- Carries a driven wheel and takes torque from a hydraulic motor through a loose splined sleeve.
- Datum: inner face of the inner bearing; positions run outward along the axis.
- Splined sleeve: ISO 14, 6 x 28 x 32 x 7, from -104 to -12; the motor's own shaft fills it up to -56.
- Two 35 mm bore taper roller bearings, cones at 0 to 17 and 70.5 to 87.5, with a spacer between.
- Wheel hub: 35 mm bore, 87.5 to 169; key 10 x 8 x 63. Hub, cones and spacer are to be clamped together, and the clamping must not work loose.
- Wheel centre at 159.
- Loads: 550 N m peak torque; 3.9 kN on the wheel over bumps.
- 400 pieces a year.

Everything is round and on one axis, so I turn the shaft from C45 bar, mill its splines and keyway, and grind the bearing seat.

A 44 mm collar stops the inner cone. From there one 35 mm seat runs under both bearings and the hub. It ends 3 mm inside the hub's outer face, so the washer clamps the hub and not the shaft. An M20 thread takes a self-locking nut, ISO 7040, whose nylon ring keeps the clamping from working loose; a plain nut won't do. A 4.5 mm cross hole takes a clip behind it. The clip stands 0.5 mm off the nut, so it doesn't hold the clamping and only keeps a loose nut from coming off.

At the outer bearing's load centre the wheel bends the shaft with 3.9 kN × 75 mm = 290 N m, or 69 MPa. With 65 MPa of torsion the combined stress is about 130 MPa.

The weakest section is the splined stub. Its flutes leave a 25 mm core, and 550 N m shears that at about 180 MPa if the teeth are ignored. That is close to yield for normalised C45, so relief pressure must not be raised.

The part in CadQuery (millimetres):

```python
"""Wheel shaft along z, which points outward.

z = 0 is the splined end, 53.75 inside the brief's datum. The places among the constants count from the machine's middle, 330.75 inside that datum.
"""

import cadquery as cq

MOTOR_SHAFT = 32
BEARING_BORE = 35
BEARING_T = 18.25
CUPS_Y = (349, 400)
SPLINES = 6
SPLINE_W = 7
FLUTE = 7.938
FLUTE_FLOOR = 12
MUFF_Y0 = 227
MUFF_L = 92
MUFF_FLOAT = 1
SHAFT_Y0, COLLAR_Y, COLLAR_D, SHAFT_Y1, SHAFT_THREAD, SHAFT_THREAD_L = 277, 325, 44, 497, 20, 41
WHEEL_KEY, KEY_DEPTH, HUB_KEY, HUB_CLIP_Y = (10, 8), 5, (462.5, 63), 530.5  # DIN 6885: middle, length


def keyway(width, length, middle, radius, depth):
    """A round-ended keyway on the +x side of a shaft along z."""
    return (
        cq.Workplane("YZ", origin=(radius - depth, 0, middle))
        .slot2D(length, width, 90)
        .extrude(depth + 1)
    )


def splines(z0, z1):
    """Straight teeth on a shaft along z: each flank is the wall of a flute that ends round."""
    y = (SPLINE_W + FLUTE) / 2
    return (
        cq.Workplane("YZ", origin=(FLUTE_FLOOR, 0, (z0 + z1) / 2))
        .pushPoints([(-y, 0), (y, 0)])
        .slot2D(z1 - z0 + FLUTE, FLUTE, 90)
        .extrude(FLUTE)
    )


def wheel_shaft_profile():
    """(radius, z) from the inner end to the threaded one."""
    stub, seat, thread = MOTOR_SHAFT / 2, BEARING_BORE / 2, SHAFT_THREAD / 2
    collar, shoulder, end = COLLAR_Y - SHAFT_Y0, CUPS_Y[0] - BEARING_T - SHAFT_Y0, SHAFT_Y1 - SHAFT_Y0
    return [(stub - 1, 0), (stub, 1), (stub, collar), (COLLAR_D / 2, collar), (COLLAR_D / 2, shoulder), (seat, shoulder), (seat, end - 1), (seat - 1, end),
            (thread, end), (thread, end + SHAFT_THREAD_L - 2), (thread - 2, end + SHAFT_THREAD_L)]


STUB_FLUTES = (-FLUTE, MUFF_Y0 + MUFF_L + MUFF_FLOAT - SHAFT_Y0)
CLIP_HOLE = 4.5

profile = wheel_shaft_profile()
shaft = (
    cq.Workplane("XZ")
    .polyline([(0, 0), *profile, (0, profile[-1][1])])
    .close()
    .revolve(360, (0, 0, 0), (0, 1, 0))
)

flutes = splines(*STUB_FLUTES)
for k in range(SPLINES):
    shaft = shaft.cut(flutes.rotate((0, 0, 0), (0, 0, 1), 360 * k / SPLINES))

shaft = shaft.cut(keyway(WHEEL_KEY[0], HUB_KEY[1], HUB_KEY[0] - SHAFT_Y0, BEARING_BORE / 2, KEY_DEPTH))

clip_hole = (
    cq.Workplane("YZ", origin=(0, 0, HUB_CLIP_Y - SHAFT_Y0))
    .circle(CLIP_HOLE / 2)
    .extrude(SHAFT_THREAD, both=True)
)
shaft = shaft.cut(clip_hole)

result = shaft
```
